Coolant and grit leave a grinding machine's hood through the opening for its work spindle, and this part, which travels 25 mm each way with the cross slide, has to keep them off the slide's ways and bearings. Measured from the spindle's axis at mid-slide, the opening reaches from 85 mm in front to 108 behind and from 79 below to 50 above; the table's side, 114 towards the hood, has M5 threads 90 below the axis, at 170 and 40 in front and 90 and 215 behind, and a bracket on its top, 49 below, can brace the part 135 in front. A 92 mm bearing cap stands out from the table's side, the chuck begins at 138, the ways lie 102 below the axis, on a fixed base whose side is flush with the table's, and a fixed column top lies 122 below; 20 a year.

A flat sheet is enough, because there are only 24 mm between table and chuck and nothing but spray acts on it. It is laser-cut from 3 mm S235 and painted against the coolant.

It reaches from 210 mm in front of the axis to 250 behind. With the slide at either end of its 25 mm it still overlaps the hood's opening by at least 100 mm. The top edge stands 79 mm above the axis, 29 above the opening, and slopes down to 48 at the front.

The lower edge lies 120 mm below the axis. That covers the ways and still passes 2 mm over the fixed column. But the sheet's lowest 18 mm lie beside the fixed base, and if the sheet were screwed straight to the table, they would rub on the base at every stroke with grit between. So a strip of 1 mm S235, spot-welded to the sheet's back before painting, holds it 1 mm clear. The strip runs the sheet's whole length from 80 to 100 mm below the axis, which keeps it 2 mm above the base, and the four screws go through it. The bracket's designer is asked to move the bracket's screw hole 1 mm farther from the sheet, so that it still meets the table's thread.

A 94 mm hole leaves 1 mm round the bearing cap, so little spray gets through. Four 5.5 mm holes match the table's threads. The sheet stands 128 mm free above the table, which is why it is 3 mm thick and uses the bracket.

The part in build123d (millimetres):

```python
"""Splash plate, drawn lying flat: from the spindle's axis x runs to the rear and y up; z runs through the sheet towards the table."""

from math import radians, sin, tan
from build123d import *

X = Vector(1, 0, 0)
Z = Vector(0, 0, 1)
ADD = Mode.ADD
CUT = Mode.SUBTRACT
CLEAR = {3: 3.4, 4: 4.5, 5: 5.5, 6: 6.6, 8: 9, 10: 11, 12: 13.5}  # clearance holes
PED_H = 825
TRAY_T = 3
TRAY = Vector(0, 0, PED_H + TRAY_T)
COLUMN_H = 212
AXIS_Z = 1162
BASE_Y = (-210, 280)
TABLE_Y = (-181, 230)
BASE_Z = TRAY.Z + COLUMN_H - AXIS_Z
HOUSING_R = 47
SPLASH_T, SPLASH_SCREWS = 3, [(y, -90) for y in (-170, -40, 90, 215)]
SPLASH_STRIP_T, SPLASH_STRIP_Z = 1, (-100, -80)  # holds the sheet clear of the fixed base


def facing(point, way):
    """The plane at point that looks along way; its y is up unless way is upright."""
    way = Vector(way).normalized()
    return Plane(Vector(point), X if abs(way.Z) > 0.999 else Z.cross(way), way)


def closed(arcs):
    """The wire through (start, middle, end) arcs, or single points, with straight lines between."""
    edges = []
    for arc, following in zip(arcs, arcs[1:] + arcs[:1]):
        if len(arc) == 3:
            edges.append(Edge.make_three_point_arc(*arc))
        if (arc[-1] - following[0]).length > 1e-6:
            edges.append(Edge.make_line(arc[-1], following[0]))
    return Wire(edges)


def corner(before, point, after, r):
    if not r:
        return (point,)
    a, b = (before - point).normalized(), (after - point).normalized()
    half = radians(a.get_angle(b)) / 2
    return point + a * (r / tan(half)), point + (a + b).normalized() * (r / sin(half) - r), point + b * (r / tan(half))


def outline(corners):
    """A face from corners (u, v) or (u, v, radius)."""
    points = [Vector(*c[:2]) for c in corners]
    return Face(closed([corner(points[k - 1], points[k], points[(k + 1) % len(points)], sum(c[2:])) for k, c in enumerate(corners)]))


def disc(d, u=0, v=0):
    return Face(Wire.make_circle(d / 2, Plane((u, v, 0))))


def prism(faces, axis, span, mode=ADD):
    """Extrudes along X (u, v = y, z), Y (x, z) or Z (x, y) over span."""
    plane = Plane.YZ if axis.X else Plane.XZ if axis.Y else Plane.XY
    faces = faces if isinstance(faces, list) else [faces]
    extrude([Pos(axis * span[0]) * (plane * f) for f in faces], span[1] - span[0], dir=axis, mode=mode)


def boss(d, points, way, length, mode=ADD):
    points = points if isinstance(points, list) else [points]
    extrude([facing(p, way) * disc(d) for p in points], length, dir=way, mode=mode)


def holes(d, points, way, depth):
    boss(d, points, way, depth, CUT)


front, rear = BASE_Y[0], TABLE_Y[1] + 20
low, high = SPLASH_STRIP_Z
with BuildPart() as p:
    prism(outline([(front, BASE_Z + 2), (rear, BASE_Z + 2), (rear, 79, 20), (-82, 79, 20), (front, 48, 4)]), Z, (0, SPLASH_T))
    prism(outline([(front, low), (rear, low), (rear, high), (front, high)]), Z, (SPLASH_T, SPLASH_T + SPLASH_STRIP_T))
    holes(2 * HOUSING_R, (0, 0, 0), Z, SPLASH_T)
    holes(CLEAR[5], SPLASH_SCREWS, Z, SPLASH_T + SPLASH_STRIP_T)

result = p.part
```
